- Closes the underside of a small drone's arm, keeps sand and hair out of the gears, and is one of its landing legs.
- Datum: rotor axis; x toward the arm's hinge, y away from the body, z up from the housing's underside; mm. The floor is at z -28.
- Arm's seam: z 10.6 up to x 2, then 7.9. Its housing has radius 10 at x 0 and 6 at x 8.55.
- Arm's hook: x -11.2, 3.6 wide, catching at z 8. Pegs of 1.2 at (10.4, ±6.4), down to z 5.9. Screw bosses of 3.2 at (20, 0), (46, 0), ending at z 3.7.
- Beam: 7.4 wide inside; underside z 1.4, rising to 3.3 from x 53.5 to 59; ends at a hinge barrel of 11 at (74.5, -6).
- Motor: 8 across at (8.25, 0), front face z 3.7; it must not slip down. Gears and shafts reach down to z 1.2.
- Cooling air must leave, away from the gears.
- Folded, a corner of the body stands at (0.5, -2.7), z -22.9 to -14.5.
- A 104 g craft falls 0.85 m, perhaps onto this leg.
- 200,000 a year.

The fall decides the material. It brings 0.104 × 9.81 × 0.85 = 0.87 J, perhaps all on one leg. PP bends where a stiffer plastic may crack, and it is the lightest choice.

Cup, strip and leg are one moulding. The cup's floor is closed and 0.9 mm thick, which leaves 0.3 mm under the motor's shaft. Air leaves through six slots in the strip, from x = 24 on, clear of the gears.

The leg stands under the outer end of the cup and clears the body's corner by about 1 mm. It tapers to 4.9 x 3.9 mm at the tip. It is hollow from the cup down to 3.5 mm above the floor, which avoids a thick section that would sink.

A window 6 mm wide hangs on the arm's hook. The cover then swings up onto the pegs and takes two screws. Four rests stand 0.1 mm below the motor's face and 0.04 mm off its side, so they keep it in and centre its front end.

The part in build123d (millimetres):

```python
"""Front left cover."""

import functools
import math
from types import SimpleNamespace
from build123d import *

WALL, STOUT_WALL = 0.9, 1.0  # the second where a wall is loaded or hard to fill
DRAFT = 0.75  # degrees
PLAY = 0.1  # between mouldings that move, a side
CLEAR_D = 1.6
COUNTERBORE_D = 3.2
BOSS_D, WELL_D, SPIGOT = 3.2, 5.4, 0.8
MODULE = 0.3
PINION_TEETH = 10
WHEEL_TEETH = 45
MOTOR_X = MODULE * (PINION_TEETH + WHEEL_TEETH) / 2
MOTOR_D = 8
MOTOR_H = 3.7
POD_R = 10
NECK_X = 8.55
NECK_R = 6
CUP_EDGE = 3
SNOUT_X, SNOUT_R = -6.3, 6.4
SNOUT_RISE = 22  # degrees, of the cup's underside
POD_FLAT, TIP_SEAM, NECK_SEAM, SEAM_STEP_X, CUP_END = 11.2, 10.6, 7.9, 2, 12.3
BEAM_Y = 4.7
BARREL_R = 5.5
BARREL_WALL = 1.1
LUG_AT = (10.4, 6.4)
SLEEVE_D = 3.5
LUG_PEG_D = 1.2
CATCH_H = 8
CATCH_W = 6
CATCH_SILL = 4.8
COVER_SCREWS, STRIP_T = (20, 46), 0.85
MOTOR_RESTS, REST_PLAY = (45, 85), 0.04  # degrees round the can, to both sides
STRIP_VENTS = (26.5, 33, 39.5)
LEG_TOP, LEG_TIP = (-4.4, 11.4, 5.6), (-3, 4.9, 3.9)  # middle, length, width
FRONT = SimpleNamespace(hinge=(25, -17.5), heading=0, opens=125, level=28, pivot=(74.5, -6), keel=1.4, root=3.3, step=(53.5, 59), inner=(46, 20),
                        outer=(64.3, 14), trunnions=(2.3, 5), leg=True)
LEG_L = FRONT.level


def outline(corners):
    """A face from its corners, (x, y) or (x, y, radius), anticlockwise."""
    turns = []
    for before, corner, after in zip([corners[-1], *corners], corners, [*corners[1:], corners[0]]):
        p, radius = Vector(corner[:2]), corner[2] if len(corner) > 2 else 0
        u, v = (Vector(before[:2]) - p).normalized(), (Vector(after[:2]) - p).normalized()
        reach = radius / math.tan(math.radians(u.get_angle(v)) / 2) if radius else 0
        turns.append((p + u * reach, -u, p + v * reach))
    return joined(turns)


def joined(turns):
    """A face from arcs (start, heading, end), with a straight line from each to the next."""
    edges = []
    for (start, heading, end), (following, _, _) in zip(turns, [*turns[1:], turns[0]]):
        if (end - start).length > 1e-6:
            edges.append(Edge.make_tangent_arc(start, heading, end))
        edges.append(Edge.make_line(end, following))
    return Face(Wire(edges))


def tangent(a, b):
    """The straight run of a belt from circle a to circle b, each (x, y, radius); a negative radius lies outside the belt."""
    span = Vector(b[:2]) - Vector(a[:2])
    angle = math.atan2(span.Y, span.X) - math.asin((b[2] - a[2]) / span.length)
    left = Vector(-math.sin(angle), math.cos(angle))
    return Vector(a[:2]) - left * a[2], Vector(b[:2]) - left * b[2]


def belt(circles):
    """The face inside a belt laid anticlockwise round circles."""
    runs = [tangent(a, b) for a, b in zip(circles, [*circles[1:], circles[0]])]
    return joined([(end, end - start, following) for (start, end), (following, _) in zip([runs[-1], *runs], runs)])


def block(x0, x1, y0, y1, radius=0):
    return outline([(x0, y0, radius), (x1, y0, radius), (x1, y1, radius), (x0, y1, radius)])


def straight(face, z0, z1):
    return Solid.extrude(Pos(0, 0, z0) * face, (0, 0, z1 - z0))


def drafted(face, z0, z1, widest=None, angle=DRAFT):
    """The face drawn from z0 to z1, its sides leaning in on either side of the level where it has its true size."""
    widest = z0 if widest is None else widest
    halves = []
    for low, high in [(z0, widest), (widest, z1)] if z0 < widest < z1 else [(z0, z1)]:
        prism = straight(face, low, high)
        sides = [f for f in prism.faces() if abs(f.normal_at().Z) < 0.5]
        halves.append(prism.draft(sides, Plane.XY.offset(widest), angle if low >= widest else -angle))
    return halves[0].fuse(halves[1]) if halves[1:] else halves[0]


def across(face, plane, reach=60):
    """A side view drawn through to both sides of its plane."""
    return Solid.extrude(plane.offset(-reach) * face, plane.z_dir * 2 * reach)


def ruled(*levels):
    """A faceted solid through (corners, z) levels."""
    return Solid.make_loft([(Pos(0, 0, z) * outline(corners)).outer_wire() for corners, z in levels], ruled=True)


def turned(at, profile):
    """A round solid standing at (x, y), from its (diameter, z) steps."""
    section = outline([(0, profile[0][1]), *[(d / 2, z) for d, z in profile], (0, profile[-1][1])])
    return Pos(*at) * Solid.revolve(Plane.XZ * section, 360, Axis.Z)


def post(at, d, tip, root):
    """A drafted post or core pin, d across at its tip."""
    return turned(at, [(d, tip), (d + 2 * abs(root - tip) * math.tan(math.radians(DRAFT)), root)])


def well(at, floor, level):
    """The tube that rises from a floor to take a boss at that level."""
    return post(at, WELL_D, level + SPIGOT, floor)


def well_bore(at, floor, level):
    """Its inside: room for the screw's head, the screw's hole, and the socket that locates the boss."""
    head, mouth = level - WALL, COUNTERBORE_D + 2 * (level - floor) * math.tan(math.radians(DRAFT))
    return turned(at, [(mouth, floor - 0.01), (COUNTERBORE_D, head), (CLEAR_D, head), (CLEAR_D, level), (BOSS_D + PLAY, level),
                       (BOSS_D + 3 * PLAY, level + SPIGOT + 0.01)])


def pair(*shapes, plane=Plane.YZ):
    return [*shapes, *[s.mirror(plane) for s in shapes]]


def arm_circles(arm, wall=0.0, barrel_wall=0.0, start=CUP_END + PLAY):
    """The beam, its flare and the barrel in plan."""
    (inner_x, inner_r), (outer_x, outer_r) = arm.inner, arm.outer
    return [(start, wall - BEAM_Y, 0), (inner_x, -BEAM_Y - inner_r, -inner_r - wall), (*arm.pivot, BARREL_R - barrel_wall),
            (outer_x, BEAM_Y - outer_r, outer_r - wall), (start, BEAM_Y - wall, 0)]


def cup_plan(wall=0.0):
    return belt([(SNOUT_X, 0, SNOUT_R - wall), (0, 0, POD_R - wall), (NECK_X, 0, NECK_R - wall), (0, 0, POD_R - wall)])


@functools.cache
def cup(wall=0.0):
    """The cup under the gears, or with a wall its hollow."""
    knee, slope = -POD_R + CUP_EDGE - 0.5 + wall * 0.2, math.tan(math.radians(SNOUT_RISE))
    side = outline([(knee - 10, wall + 10 * slope), (knee, wall, 6 - wall), (20, wall), (20, 20), (knee - 10, 20)])
    body = (drafted(cup_plan(wall), -1, TIP_SEAM + wall, TIP_SEAM + wall) & across(side, Plane.XZ)).solid()
    floor = [e for f in body.faces() if f.normal_at().Z < -0.5 for e in f.edges()]
    return body.fillet(CUP_EDGE - wall, [e for e in floor if floor.count(e) == 1])


def under_seam(rise=0.0):
    """All that lies under the seam between a pod and its cup."""
    return across(outline([(-30, -40), (30, -40), (30, NECK_SEAM + rise), (SEAM_STEP_X + 1, NECK_SEAM + rise), (SEAM_STEP_X, TIP_SEAM + rise),
                           (-30, TIP_SEAM + rise)]), Plane.XZ)


def keel_line(arm, rise=0.0, start=CUP_END + PLAY):
    """The underside of a beam from the pod to past the hinge, seen from the side."""
    return [(start, arm.keel + rise), (arm.step[0], arm.keel + rise), (arm.step[1], arm.root + rise), (90, arm.root + rise)]


def catch_window(reach=POD_FLAT + 3):
    return straight(block(-reach, 0.5 - POD_FLAT, -CATCH_W / 2, CATCH_W / 2), CATCH_SILL, CATCH_H)


arm = FRONT

wells = [(x, 0) for x in COVER_SCREWS]
shell, hollow = cup(), cup(WALL)
with BuildPart() as cover:
    add(shell)
    add(under_seam(), mode=Mode.INTERSECT)
    add(pair(turned(LUG_AT, [(SLEEVE_D - 1, 3.6), (SLEEVE_D - 0.1, 4.1), (SLEEVE_D, NECK_SEAM)]), plane=Plane.XZ))
    add(straight(block(CUP_END, 20, -BEAM_Y - PLAY, BEAM_Y + PLAY), arm.keel, TIP_SEAM), mode=Mode.SUBTRACT)
    band = across(outline([*keel_line(arm, 0, CUP_END), *keel_line(arm, STRIP_T, CUP_END)[::-1]]), Plane.XZ)
    add((band & straight(belt(arm_circles(arm, STOUT_WALL + PLAY, BARREL_WALL + PLAY, CUP_END - 1)), 0,
                         10)) - turned(arm.pivot, [(13, 0), (13, 10)]) - straight(block(arm.pivot[0] - 5, 90, -20, 20), 0, 10))
    add([well(at, arm.keel + STRIP_T, arm.keel + 2.3) for at in wells])
    if arm.leg:
        foot = lambda middle, length, width, wall=0: [(middle + u * (length / 2 - wall), v * (width / 2 - wall), width * 0.38 - wall * 0.9)
                                                      for u, v in ((-1, -1), (1, -1), (1, 1), (-1, 1))]
        leg = ruled((foot(*LEG_TIP), -LEG_L), (foot(*LEG_TOP), 2))
        add(leg.fillet(0.8, leg.edges().group_by(Axis.Z)[0]))
        add(ruled((foot(*LEG_TIP, WALL - PLAY), 3.5 - LEG_L), (foot(*LEG_TOP, WALL), 2.8)), mode=Mode.SUBTRACT)
    add(hollow, mode=Mode.SUBTRACT)
    add([*[well_bore(at, arm.keel, arm.keel + 2.3) for at in wells],
         *pair(turned(LUG_AT, [(LUG_PEG_D + PLAY, NECK_SEAM - 2.3), (LUG_PEG_D + 2 * PLAY, NECK_SEAM)]), plane=Plane.XZ)], mode=Mode.SUBTRACT)
    add(catch_window(), mode=Mode.SUBTRACT)
    # rests that keep the motor in its seat and centre its front end
    rests = [Pos(MOTOR_X, 0) * Rot(0, 0, angle) * drafted(block(MOTOR_D / 2 - 1.1, 8, -0.5, 0.5), WALL / 2, MOTOR_H + 1.6) for angle in MOTOR_RESTS]
    can = turned((MOTOR_X, 0), [(MOTOR_D + 2 * REST_PLAY, MOTOR_H - PLAY), (MOTOR_D + 2 * REST_PLAY, MOTOR_H + 0.4), (MOTOR_D + 0.8, MOTOR_H + 1.7)])
    add([(rest & cup(WALL / 2)) - can for rest in pair(*rests, plane=Plane.XZ)])
    # the cup's floor is closed; the cooling air leaves through the strip, far from the gears
    with BuildSketch(Plane.XY.offset(arm.keel)):
        with Locations(*[(x, 0) for x in STRIP_VENTS]):
            with GridLocations(0, 3.2, 1, 2):
                SlotOverall(5.4, 2.1)
    extrude(amount=WALL + PLAY, mode=Mode.SUBTRACT)

result = cover.part
```
